- Joins a hydraulic cylinder's rod eye to a grapple jaw; driven in from one side.
- Datum: the pin's front end.
- Jaw tubes with 70 mm bores hold it from 0 to 238 mm and from 322 to 597 mm.
- The rod eye sits from 240 to 320 mm and turns on the pin in a hardened bush, 64 mm long, greased through the eye.
- An M20 bolt crosses the rear tube and the pin at 569 mm.
- Load: 870 kN, square to the pin.
- The pin must come out for repairs after years in mud.
- 120 a year.

The tubes begin 2 mm beside the eye, so the pin bends very little for its load. I take each half of the force at 16 mm from the middle, and the tube's answer 10 mm inside its mouth: 435 kN × 36 mm = 15.7 kN m, or 470 MPa in a 69.85 mm pin. That needs quenched and tempered 42CrMo4.

The eye's bush rubs on it, so the surface is induction-hardened and ground. The 0.15 mm under nominal lets it slide through nearly 600 mm of bores. It ends flush with both tubes, so nothing sticks out to be struck by stones, and either end can take a drift.

The only cross hole is 20.5 mm wide, for the M20 bolt, 28 mm from the rear end and far from the loaded middle. 3 mm chamfers guide the pin in.

The model, in CadQuery:

```python
"""Wide rod pin."""

import cadquery as cq

EYE_PIN_D = 70
PIN_PLAY, PIN_CHAMFER, CENTRE_D = 0.15, 3, 8
LOCK_BOLT_HOLE_D, LOCK_BOLT_END = 20.5, 28  # alone it bears the drag of a dry bush, 3 kN m, at 137 MPa
LOCK_BOSS_PROUD = 62
SIDE_T, DOUBLER_T, TINE_PITCH = 25, 35, 130
TINE_T = SIDE_T + DOUBLER_T
WIDE_Y = 2 * TINE_PITCH - TINE_T / 2 + SIDE_T
WIDE_SLEEVE_PROUD = 25


def pin_section(d, length):
    r = (d - PIN_PLAY) / 2
    return [(0, CENTRE_D / 2), (CENTRE_D / 2, 0), (r - PIN_CHAMFER, 0), (r, PIN_CHAMFER), (r, length - PIN_CHAMFER),
            (r - PIN_CHAMFER, length), (CENTRE_D / 2, length), (0, length - CENTRE_D / 2)]


WIDE_ROD_PIN_L = 2 * WIDE_Y + WIDE_SLEEVE_PROUD + LOCK_BOSS_PROUD
WIDE_ROD_PIN = pin_section(EYE_PIN_D, WIDE_ROD_PIN_L)

cross_hole = (
    cq.Workplane("YZ", origin=(0, 0, WIDE_ROD_PIN_L - LOCK_BOLT_END))
    .circle(LOCK_BOLT_HOLE_D / 2)
    .extrude(EYE_PIN_D, both=True)
)

result = (
    cq.Workplane("XZ")
    .polyline(WIDE_ROD_PIN)
    .close()
    .revolve(360, (0, 0, 0), (0, 1, 0))
    .cut(cross_hole)
)
```
